Two of a quadcopter's four rotors turn anticlockwise, seen from above. Design their propeller.

- Each must lift a 0.55 kg share of the craft in hover and give about 10.5 N at 7,000 rpm.
- The motor offers 0.185 N m at that speed.
- Diameter 305 mm and pitch 114 mm, to match the propellers of the other two rotors.
- It sits on a 6 mm stud, on a flange 14 mm across. A 12 mm washer clamps it from above, and hub and washer (1.6 mm) may take 9 mm of the stud.
- The motor's bell, 33 mm across, lies 5.5 mm below the seat.
- Rental customers will strike grass and branches, so it is a spare part and must be cheap.
- 6,000 a year, plus spares.

A twisted blade in these numbers calls for a mould. I choose nylon with 30 % glass: stiff enough to hold its pitch, and tougher in grass than a brittle plastic.

The chord grows to 30 mm at 72 mm radius and narrows to 3 at the tip. Thickness rises from 1 mm at the tip to 3.8 at the hub, because bending and centrifugal pull add up inward. The section has a flat underside, and its edges keep a land 0.8 mm thick so that the plastic fills them.

The blades rise about 3 mm toward their tips. Centrifugal force then pulls them down against the lift and relieves the root.

The hub is 17 mm across and 7.4 thick, with a 6.1 mm bore. Six blind holes from below thin it, so that it cools more evenly with the blades.

The clockwise propeller fits the same 6 mm stud. On the wrong motor either one pushes down, and the craft tips over at take-off. So both blades carry an arrow for the direction of turning, 8 mm long, and "12 x 4.5", 4 mm high. They stand on the upper side, the arrow 20 mm and the size 36 mm from the centre, and are raised 0.3 mm. I ask the clockwise propeller's designer for the same marks, with the arrow turned round but the lettering not mirrored.

The part in CadQuery (millimetres):

```python
"""Anticlockwise propeller."""

import math
import cadquery as cq

DRAFT = 0.6  # of moulded walls
PROP_R, PROP_PITCH, PROP_HUB_D, PROP_HUB_H, PROP_BORE, PROP_EDGE = 152.4, 114.3, 17, 7.4, 6.1, 0.8  # 12 x 4.5 inch
BLADE = (  # radius, width ahead of and behind the blade's axis, thickness
    (5, 5, 5, 3.8), (12, 5.5, 6, 3.8), (20, 7, 8, 3.4), (30, 9, 11.5, 3), (42, 11, 15, 2.7), (56, 12, 17.5, 2.4), (72, 12.2, 17.8, 2.2),
    (88, 11.8, 16.5, 2), (104, 11, 14.4, 1.8), (120, 9.6, 11.8, 1.6), (134, 8, 9, 1.4), (144, 6.2, 6.6, 1.2), (150, 3.8, 4, 1.1), (PROP_R, 1.4, 1.6, 1))
BLADE_CONE = 0.02  # the blades rise toward their tips
MARK_H, MARK_FONT, SIZE_AT, ARROW_AT = 0.3, 5.5, 36, 20  # this font's digits are 4 high
ARROW = ((0, 4), (-2.2, 1), (-0.6, 1), (-0.6, -4), (0.6, -4), (0.6, 1), (2.2, 1))


def lean(height):
    return height * math.tan(math.radians(DRAFT))


def blade_height(radius, ahead):
    """The chord's height at a place ahead of the blade's axis: a helix that flattens into the hub."""
    slope = PROP_PITCH / (2 * math.pi) * radius / (radius ** 2 + 12 ** 2) * (1 - math.exp(-(radius / 11) ** 2))
    return PROP_HUB_H / 2 + BLADE_CONE * abs(radius) + ahead * slope


def blade_section(radius, ahead, behind, thick, hand):
    """A flat-bottomed aerofoil with a small land at each edge."""
    def at(share, up):
        y = ahead - share * (ahead + behind)
        return cq.Vector(radius, hand * y, blade_height(radius, y) + up)

    land, hump = PROP_EDGE / 2, thick - PROP_EDGE
    back = cq.Edge.makeSpline(
        [at(s, land + hump * f) for s, f in ((0, 0), (0.1, 0.62), (0.33, 1), (0.66, 0.68), (1, 0))],
        parameters=[0, 0.14, 0.36, 0.67, 1],
    )
    corners = [at(1, land), at(1, -land), at(0, -land), at(0, land)]
    return cq.Wire.assembleEdges([back, *(cq.Edge.makeLine(a, b) for a, b in zip(corners, corners[1:]))])


hand = 1

blade = cq.Workplane(obj=cq.Solid.makeLoft([blade_section(*row, hand) for row in BLADE]))

# the size and the direction of turning, raised on the blade's upper side
size = cq.Workplane("XY", origin=(SIZE_AT, 0, 0)).text("12 x 4.5", MARK_FONT, 2 * PROP_HUB_H)
marks = (
    cq.Workplane("XY")
    .polyline([(ARROW_AT + x, hand * y) for x, y in ARROW])
    .close()
    .extrude(2 * PROP_HUB_H)
    .union(size)
    .intersect(blade.translate((0, 0, MARK_H)))
)

hub_r = PROP_HUB_D / 2
end_r = hub_r - lean(PROP_HUB_H / 2)
prop = (
    cq.Workplane("XZ")
    .polyline([(0, 0), (end_r, 0), (hub_r, PROP_HUB_H / 2), (end_r, PROP_HUB_H), (0, PROP_HUB_H)])
    .close()
    .revolve(360, (0, 0, 0), (0, 1, 0))
)
for part in (blade, marks):
    for angle in (0, 180):
        prop = prop.union(part.rotate((0, 0, 0), (0, 0, 1), angle))
prop = prop.cut(cq.Workplane("XY").circle(PROP_BORE / 2).extrude(PROP_HUB_H))

# the hub is cored from below
core_h = PROP_HUB_H - 2
core = cq.Solid.makeCone(1.1, 1.1 - lean(core_h), core_h)
cores = cq.Workplane("XY").polarArray(5.9, 30, 360, 6).eachpoint(lambda loc: core.moved(loc))
prop = prop.cut(cores)

result = prop
```
